This is the outer half of a short telescopic arm on a phone mount. The datum is the hinge axis at its foot; heights run along the arm.

- The foot turns on a 5 mm axle in a fork 18.3 mm wide, with a 0.4 mm friction washer on each side. The washers are 9.8 mm across, and their 5.45 mm collars, 0.8 mm long, must be held in the foot. Clamp: 357 N. A plug pressed into the foot, up to a height of 3.6 mm, backs its walls against the clamp.
- Inside slides a shoe 15.3 × 7.7 mm, its front corners bevelled at 45°, between heights of 3.6 and 30.6 mm. A leaf presses it forward with 25 N.
- An end collar enters the mouth at 33.3 mm. Its barb, 7.6 mm wide, catches forward at 28.5 mm.
- Folded, a mirror lies 5.8 mm in front of the axis, and the arm closes to 1.3° past parallel.
- Visible, often handled, damp rooms.
- Make 200,000 a year.

An arm of constant section with a shaped bore is a natural extrusion. 6063-T6 extrudes to a 1 mm wall and takes a bright anodised finish. The outline is 17.6 × 10 mm, and half its depth, 5 mm, just clears the mirror when folded.

The bore is broached to 15.6 × 8 mm, since an extruded bore is too loose for a slide. Bevels of 1.2 mm in its front corners form a vee way, so one push from the leaf centres the shoe sideways and takes up its play.

The foot is rounded to a 5 mm radius about the axle. Two milled flats bring it to 17.4 mm, so that foot and washers leave 0.05 mm a side in the fork. Holes of 5.40 mm grip the washers' collars by 0.05 mm. In the front wall, a 10 × 3 mm window centred at 27.2 mm lets the barb catch 0.2 mm below its upper edge. The mouth is chamfered by 0.3 mm for the shoe and collar.

CAD program (OpenSCAD, mm):

```openscad
// Sleeve.

$fn = 96;
eps = 0.01;

LEAD_IN = 0.3;
GRIP = 0.05;                    // of a press fit, across
FLATS_W = 17.4;                 // the friction washers lie on two milled flats of the sleeve's foot
FLATS_TOP = 5.1;
WASHER_T = 0.4;
WASHER_BORE = 5.05;
EYELET_HOLE = WASHER_BORE + WASHER_T - GRIP;
SLEEVE_W = 17.6;
SLEEVE_T = 10;
SLEEVE_WALL = 1;
SLEEVE_CORNER = 0.8;
BORE_CORNER = 0.4;
BORE_W = SLEEVE_W - 2 * SLEEVE_WALL;
BORE_T = SLEEVE_T - 2 * SLEEVE_WALL;
VEE = 1.2;                      // the bore's front corners are bevelled to a vee way for the shoe
SLEEVE_TOP = 33.3;
WINDOW_W = 10;
WINDOW_H = 3;
WINDOW_Z = 27.2;

// The sleeve's bore.
module bore_section() {
    x = BORE_W / 2;
    y = BORE_T / 2;
    hull() {
        polygon([[x - VEE, -y], [x, VEE - y], [-x, VEE - y], [VEE - x, -y]]);
        for (side = [-1, 1])
            translate([side * (x - BORE_CORNER), y - BORE_CORNER])
                circle(BORE_CORNER);
    }
}

module sleeve_section() {
    offset(r = SLEEVE_CORNER)
        square([SLEEVE_W - 2 * SLEEVE_CORNER, SLEEVE_T - 2 * SLEEVE_CORNER], center = true);
}

// The sleeve seen from the side: its foot is round about the hinge.
module round_foot() {
    circle(SLEEVE_T / 2);
    translate([-SLEEVE_T / 2, 0])
        square([SLEEVE_T, SLEEVE_TOP]);
}

module bore() {
    linear_extrude(2 * SLEEVE_TOP + 2 * eps, center = true)
        bore_section();
    hull() {
        translate([0, 0, SLEEVE_TOP - LEAD_IN - eps])
            linear_extrude(eps)
                bore_section();
        translate([0, 0, SLEEVE_TOP])
            linear_extrude(eps)
                offset(delta = LEAD_IN)
                    bore_section();
    }
}

module eyelet_hole() {
    translate([0, 0, -2 * SLEEVE_WALL])
        cylinder(r = EYELET_HOLE / 2, h = 2 * SLEEVE_WALL + eps);
    translate([0, 0, -LEAD_IN])
        cylinder(r1 = EYELET_HOLE / 2, r2 = EYELET_HOLE / 2 + LEAD_IN + eps, h = LEAD_IN + eps);
}

module window() {
    hull()
        for (side = [-1, 1])
            translate([side * (WINDOW_W - WINDOW_H) / 2, WINDOW_Z])
                circle(WINDOW_H / 2);
}

difference() {
    intersection() {
        linear_extrude(2 * SLEEVE_TOP, center = true)
            sleeve_section();
        rotate([90, 0, 90])
            linear_extrude(2 * SLEEVE_W, center = true)
                round_foot();
    }
    bore();
    // flats that bring the foot to its width in the fork, whose sides hide them
    for (angle = [0, 180])
        rotate([0, 0, angle])
            translate([FLATS_W / 2, -SLEEVE_T / 2, FLATS_TOP - SLEEVE_TOP])
                cube([SLEEVE_WALL, SLEEVE_T, SLEEVE_TOP]);
    for (side = [-1, 1])
        rotate([0, side * 90, 0])
            translate([0, 0, FLATS_W / 2])
                eyelet_hole();
    rotate([90, 0, 0])
        linear_extrude(SLEEVE_T)
            window();
}
```
